The shaft crosses a pallet shuttle and drives the wheels on both sides from one gear. Positions are in mm from mid-width, right positive.
- Coupling hubs at both ends: bore 22, 28 long, keys 6 × 6 × 25; their outer faces are at ±291.
- Gear at 228: bore 25, 26 long over its bosses, key 8 × 7 × 25.
- Ball bearings 25 × 52 × 15 touch the gear on both sides.
- A self-aligning bearing, 25 × 52 × 18, is centred at −234 and floats in its housing.
- Gear and bearings must be held endways on the shaft.
- Torque is 43 N m rated and 108 peak; on a frosted rail one side may take it all. Speed is 200 rpm.
- Both sides must start together, within 1° of twist.
- 300 a year, −25 °C, condensation.

Full torque can leave through either end, so both stubs are sized for 108 N m. Under its keyseat a 22 mm stub still has an 18.5 mm core, and 16T/πd³ gives 87 MPa, easy for 42CrMo4.

I start from 28 mm bright bar and turn only the ends, to 25 mm seats and 22 mm stubs. The middle keeps the bar's full size, which also keeps it stiff: even 108 N m over the 505 mm from the gear to the far coupling twists it only about 0.7°.

The step from 28 to 25 makes a shoulder at each side. Alone, both would be too low: they stand 1.5 mm above the seats, and the rounded corner of a bearing's inner ring takes 1 to 1.5 mm of that, where bearing tables ask for a shoulder of at least 30.6 mm diameter. So a square-edged steel ring, 25 bore, 31 outside and 2 thick, goes between each shoulder and its bearing. The shoulder at 198 and its ring stop the first bearing at 200, then come the gear and the second bearing, and a circlip groove at 256 closes the stack. A shoulder at −223, its ring and a groove hold the self-aligning bearing the same way. All keyseats lie in one line, so they are cut in one set-up. Zinc plating keeps off rust.

CAD program (build123d, mm):

```python
"""Travel shaft. One shoulder, ring and circlip hold the gear and its two ball bearings, and another set the self-aligning bearing."""

from build123d import *

PLATE_OUT = 420
B6205 = (25, 52, 15, 33.6)
B2205 = (25, 52, 18, 33)
JOURNAL_D, SEAT_D, BEARING_W = B6205[:3]
LIP = 3
LEAD = 0.5
SLIP = 0.03
HOUSING_L = 62
HOUSING_FLANGE = (86, 6)
SHAFT_CLIP, SHAFT_CLIP_GROOVE = (23.9, 31, 1.2), 1.3  # DIN 471, 25
SHOULDER_X = PLATE_OUT + HOUSING_FLANGE[1]
BEARING_SPAN = HOUSING_L + HOUSING_FLANGE[1] - LIP
NUT_THREAD = 10
STUB_D, STUB_L = 22, 25
STUB_X = SHOULDER_X - BEARING_SPAN - NUT_THREAD
KEY6, KEY8 = (6, 6, 3.5, 2.8), (8, 7, 4, 3.3)  # DIN 6885: width, height, depth in the shaft and in the hub
GEAR_KEY = 25
COUPLING_KEY = 25
COUPLING_HUB = (42, 28)
COUPLING_GAP = 7
COUPLING_STUB, LINK_ROOM = COUPLING_HUB[1], 36.5  # free beside a chain, to push its connecting link in
COUPLING_CHAIN_W = COUPLING_GAP + 21
BRACKET_X = 195
BRACKET_T = 20
TRAVEL_BAR_D = 28
SHOULDER_RING = (25, 31, 2)  # bore, outside, thickness: a loose ring between each shoulder and its bearing, as the bar alone is too low a stop
TRAVEL_ROOM = 26
TRAVEL_GEAR_X, TRAVEL_COUPLING_X = BRACKET_X + BRACKET_T + TRAVEL_ROOM / 2, STUB_X - STUB_L - COUPLING_STUB - COUPLING_GAP / 2
TRAVEL_SEAT_XS = [TRAVEL_GEAR_X + k * (TRAVEL_ROOM / 2 + BEARING_W) for k in (-1, 1)]
SHAFT_END_X = TRAVEL_COUPLING_X - COUPLING_GAP / 2
STEADY_X = LINK_ROOM + (COUPLING_CHAIN_W + BRACKET_T) / 2 - TRAVEL_COUPLING_X
STEADY_SEAT_XS = [STEADY_X + k * B2205[2] / 2 for k in (-1, 1)]


def outline(corners, plane=Plane.XY):
    """A closed profile. A corner is (u, v), or (u, v, size): a radius, or a chamfer if negative."""
    with BuildSketch(plane) as profile:
        Polygon(*[c[:2] for c in corners], align=None)
        for u, v, *size in corners:
            if size:
                corner = profile.vertices().sort_by_distance((u, v, 0))[0]
                fillet(corner, size[0]) if size[0] > 0 else chamfer(corner, -size[0])
    return profile.sketch


def half_section(*corners):
    """Half of a turned piece about Z. A corner is (diameter, z), or (diameter, z, chamfer)."""
    return outline([(d / 2, z, *[-c for c in size]) for d, z, *size in corners], Plane.XZ)


def keyseat(key, shaft_d, length, z):
    """A round-ended keyseat on the +X side of a shaft along Z."""
    with BuildSketch(Plane.YZ.offset(shaft_d / 2 - key[2])) as seat:
        with Locations((0, z)):
            SlotOverall(length, key[0], rotation=90)
    extrude(seat.sketch, key[1], mode=Mode.SUBTRACT)


TRAVEL_KEY_XS = [side * (SHAFT_END_X - COUPLING_STUB / 2) for side in (-1, 1)]

stub, seat, neck, (shoulder, groove), (far_groove, far_shoulder) = STUB_D - SLIP, JOURNAL_D, SHAFT_END_X - COUPLING_STUB, TRAVEL_SEAT_XS, STEADY_SEAT_XS
shoulder, far_shoulder = shoulder - SHOULDER_RING[2], far_shoulder + SHOULDER_RING[2]  # room for the rings
with BuildPart() as shaft:
    revolve(half_section(
        (0, -SHAFT_END_X), (stub, -SHAFT_END_X, LEAD), (stub, -neck), (seat, -neck, LEAD),
        (seat, far_groove - SHAFT_CLIP_GROOVE), (SHAFT_CLIP[0], far_groove - SHAFT_CLIP_GROOVE), (SHAFT_CLIP[0], far_groove), (seat, far_groove),
        (seat, far_shoulder), (TRAVEL_BAR_D, far_shoulder), (TRAVEL_BAR_D, shoulder), (seat, shoulder),
        (seat, groove), (SHAFT_CLIP[0], groove), (SHAFT_CLIP[0], groove + SHAFT_CLIP_GROOVE), (seat, groove + SHAFT_CLIP_GROOVE),
        (seat, neck, LEAD), (stub, neck), (stub, SHAFT_END_X, LEAD), (0, SHAFT_END_X)), Axis.Z)
    for x in TRAVEL_KEY_XS:
        keyseat(KEY6, STUB_D, COUPLING_KEY, x)
    keyseat(KEY8, JOURNAL_D, GEAR_KEY, TRAVEL_GEAR_X)

result = shaft.part
```
